This cover clamps a round insert onto the top of a 42 mm square valve housing. The insert is either a threaded neck or a clear lid. Heights count from the housing's top face.
- The insert's rim is 36.6 mm across and lies between 4 and 7 mm. Four notches of 4.4 mm radius are centred on the corner posts. Above the rim it is 30 mm across.
- The posts stand at ±15 mm both ways, with tops at 4.3 mm and 2.3 mm holes 7.5 mm deep.
- At 15 bar the lid lifts with 1,070 N. The insert mustn't turn.
- A 3 mm bracket plate and a 5.5 mm nut, 37.5 mm across, may sit flat on top. The neck's thread ends at 20 mm.
- Housings stand side by side at 42 mm pitch.
- Panels 20.6 mm wide on the housing's front and back stand out to 21.8 mm from its middle and end 3 mm below its top. Above them the housing has recesses 21 mm wide, with their floors 20.2 mm from its middle. Carry the panels up over the joint.
- Make 100,000 a year, for 0 to 45 °C with oil about.

Four screws have to hold 1,070 N, or 270 N each, and leave a flat top for a bracket. The cover is injection moulded in PA6-GF30, hollowed from below to 2 mm side walls.

It rests on the four posts, while a seat 7 mm up meets the top of the rim. A 2.5 mm ledge above the rim holds it down. The bore is 30.4 mm, which clears the insert by 0.2 mm all round. Four lobes of 4.2 mm radius enter the rim's notches and stop it turning.

The screws are 2.9 x 9.5 mm thread-forming. With 2.7 mm of plastic under each head, 6.8 mm of screw enters the post. The heads are 2.4 mm high in 2.5 mm counterbores, because the nut overlaps them and would otherwise rock.

At 9.5 mm high, the cover leaves 10.5 mm of neck for plate and nut, which need 8.5 mm. Two aprons reach 3 mm down to meet the housing's panels.

The model, in build123d:

```python
"""Flange. Its origin lies on the housing's top face.

BODY_TOP, PANEL_TOP, POST_TOP and RING_TOP count from the axis of the housing's ports, 16.5 mm below that face.
"""

from math import radians, tan
from build123d import *

DRAFT = 0.6
WALL = 2
PLAY = 0.2  # between mouldings
MODULE = 42
HALF = MODULE / 2
BODY_TOP = 16.5
PANEL_W = 20.6
PANEL_Y = 21.8
PANEL_TOP = 13.5
SCREW_PITCH, SCREW_SEAT_D, SCREW_SEAT_DEPTH = 30, 5.9, 2.5
POST_TOP = 20.8
SCREW_CLEAR_D = 3.2
RING_TOP = 20.5
FLANGE_H, FLANGE_BEVEL_W, FLANGE_BEVEL_H, APRON_TOP, APRON_Y = 9.5, 3, 1.5, 6.7, 20.4
RIM_R = 18.3
RIM_H = 3
KEY_R = 4.2
PANEL_THREAD = 30
CORNERS = [(x * SCREW_PITCH / 2, y * SCREW_PITCH / 2) for x in (-1, 1) for y in (-1, 1)]
CUT = Mode.SUBTRACT


def lean(height, angle=DRAFT):
    """What the draft takes off a wall of this height."""
    return abs(height) * tan(radians(angle))


def level(z, x=0, y=0):
    return Plane((x, y, z))


def revolved(profile, plane=Plane.XY, mode=Mode.ADD):
    """Revolves (radius, height) points about the plane's normal; a third number rounds that corner."""
    with BuildSketch(Plane(plane.origin, plane.x_dir, -plane.y_dir)) as section:
        Polygon(*[point[:2] for point in profile], align=None)
        for r, z, radius in (point for point in profile if len(point) == 3):
            fillet(section.vertices().sort_by_distance((r, z))[0], radius)
    revolve(section.sketch, Axis(plane.origin, plane.z_dir), mode=mode)


def rod(d, length, plane=Plane.XY, taper=0, mode=Mode.ADD):
    """A round boss or hole that starts on the plane and narrows by the taper."""
    end = d / 2 - lean(length, taper)
    revolved([(0, 0), (d / 2, 0), (end, length), (0, length)], plane, mode)


def block(x0, x1, y0, y1, start, stop, mode=Mode.ADD, corner=0.8):
    """An upright drafted block with round corners, widest at its start."""
    with BuildSketch(level(start, (x0 + x1) / 2, (y0 + y1) / 2)) as outline:
        RectangleRounded(abs(x1 - x0), abs(y1 - y0), corner)
    extrude(outline.sketch, stop - start, taper=DRAFT, mode=mode)


with BuildPart() as flange:
    with BuildSketch():
        RectangleRounded(MODULE, MODULE, 0.5)
    extrude(amount=FLANGE_H, taper=DRAFT)
    with BuildSketch(Plane.YZ):
        Polygon((HALF - FLANGE_BEVEL_W, FLANGE_H), (HALF, FLANGE_H - FLANGE_BEVEL_H), (HALF, FLANGE_H), align=None)
        mirror(about=Plane.YZ)
    extrude(amount=HALF, both=True, mode=CUT)
    hem = PANEL_TOP - BODY_TOP
    with BuildSketch(Plane.YZ):  # aprons
        Polygon((APRON_Y, hem), (PANEL_Y, hem), (PANEL_Y - lean(APRON_TOP - hem), APRON_TOP - 1), (APRON_Y, APRON_TOP + 0.5), align=None)
        mirror(about=Plane.YZ)
    extrude(amount=PANEL_W / 2, both=True)
    inside = HALF - WALL
    block(-inside, inside, -inside, inside, 0, POST_TOP - BODY_TOP, CUT)
    with BuildSketch():  # keyed seat for the insert's rim
        Circle(RIM_R + PLAY)
        with Locations(CORNERS):
            Circle(KEY_R, mode=CUT)
    extrude(amount=RING_TOP + RIM_H - BODY_TOP, mode=CUT)
    rod(PANEL_THREAD + 2 * PLAY, FLANGE_H, mode=CUT)
    with Locations(level(FLANGE_H)), Locations(CORNERS):
        CounterBoreHole(SCREW_CLEAR_D / 2, SCREW_SEAT_D / 2, SCREW_SEAT_DEPTH)

result = flange.part
```
